- Takes a toy motor's speed down by 3.6 and hands the drive on to an idler.
- It turns freely on a fixed steel pin, 1.5 mm in diameter, at about 490 rpm.
- Endwise room: 5.4 mm between two thrust faces. Distances below are from the outer one.
- Motor pinion: acetal, 10 teeth, axis 11.5 mm away, teeth from -0.1 to 4.9 mm.
- Idler: acetal, 40 teeth, axis 12.5 mm away on the opposite side, face from 2.8 to 4.8 mm. Its teeth sweep across this gear's larger diameter, so the two must pass side by side.
- All teeth: module 0.5, 20 degrees; pinions shifted out and wheels in by 0.3 module.
- Worst load: 4.6 N at the idler's teeth, from a child's push.
- Greased once. 50,000 a year.

A ratio of 3.6 from 10 teeth needs a wheel of 36, and the 12.5 mm to the idler leaves 10 teeth for the second gear. Moulding both as one piece saves a joint that would have to carry the torque.

Both mates are acetal, so this gear is nylon (PA6): unlike plastics rub with less wear, and nylon is tough enough for shocks from a child's hand. With a form factor of 0.2, the small teeth see 4.6 / (2 x 0.5 x 0.2) = 23 MPa over the idler's 2 mm face.

The wheel is only 1.5 mm wide and sits near the outer end, which leaves 0.8 mm between it and the idler. The small gear fills the remaining 3.2 mm, so the idler's face lies wholly on it. At 5 mm overall, the piece floats by 0.2 mm at each end. The 1.6 mm bore runs with 0.1 mm of play on the pin.

The part in CadQuery (millimetres):

```python
"""Compound gear. Its outer end is at z = 0, which lies 0.2 mm in from the outer thrust face when the float is shared evenly; z points to the inner one."""

from math import acos, cos, pi, radians, sin, tan
import cadquery as cq

LEAD = 0.3  # lead-in chamfer
MODULE, PRESSURE_ANGLE, SHIFT, DEDENDUM, BACKLASH = 0.5, 20, 0.3, 1.4, 0.15
PINION_TEETH = 10
COMPOUND_TEETH = 36
PIN_D = 1.5
GEAR_BORE = PIN_D + 0.1
GEAR_HUB_D = 3.6
GEAR_HUB_L = 5
COMPOUND_SET = 0.3
COMPOUND_W = 1.5


def involute(angle):
    return tan(angle) - angle


def spur(teeth, z):
    """The outline of an involute gear at height z, with a tooth on +x. Small gears are shifted out, their mates in."""
    shift = SHIFT if teeth < 20 else -SHIFT
    pitch, pressure = MODULE * teeth / 2, radians(PRESSURE_ANGLE)
    base, root = pitch * cos(pressure), pitch - MODULE * (DEDENDUM - shift)
    tip = pitch + MODULE * (1 + shift - 0.1 * (shift > 0))
    half = (pi / 2 + 2 * shift * tan(pressure)) / teeth - BACKLASH / (4 * pitch) + involute(pressure)
    start = max(base, root)
    middle = (start + tip) / 2

    def flank(r, way, k):
        turn = 2 * pi * k / teeth + way * (half - involute(acos(base / max(r, base))))
        return r * cos(turn), r * sin(turn)

    outline = cq.Workplane("XY", origin=(0, 0, z)).moveTo(*flank(root, -1, 0))
    for k in range(teeth):
        if root < base:
            outline = outline.lineTo(*flank(start, -1, k))
        outline = (
            outline.threePointArc(flank(middle, -1, k), flank(tip, -1, k))
            .lineTo(*flank(tip, 1, k))
            .threePointArc(flank(middle, 1, k), flank(start, 1, k))
        )
        if root < base:
            outline = outline.lineTo(*flank(root, 1, k))
        if k < teeth - 1:
            outline = outline.lineTo(*flank(root, -1, k + 1))
    return outline.close()


gear = (
    cq.Workplane("XY")
    .circle(GEAR_HUB_D / 2)
    .extrude(GEAR_HUB_L)
    .union(spur(COMPOUND_TEETH, COMPOUND_SET).extrude(COMPOUND_W))
    .union(spur(PINION_TEETH, COMPOUND_SET + COMPOUND_W).extrude(GEAR_HUB_L - COMPOUND_SET - COMPOUND_W))
)

# A hole with a lead-in at its mouth only
gear = gear.faces("<Z").workplane(origin=(0, 0, 0)).hole(GEAR_BORE)
gear = gear.faces("<Z").edges(cq.selectors.RadiusNthSelector(0)).chamfer(LEAD)

result = gear
```
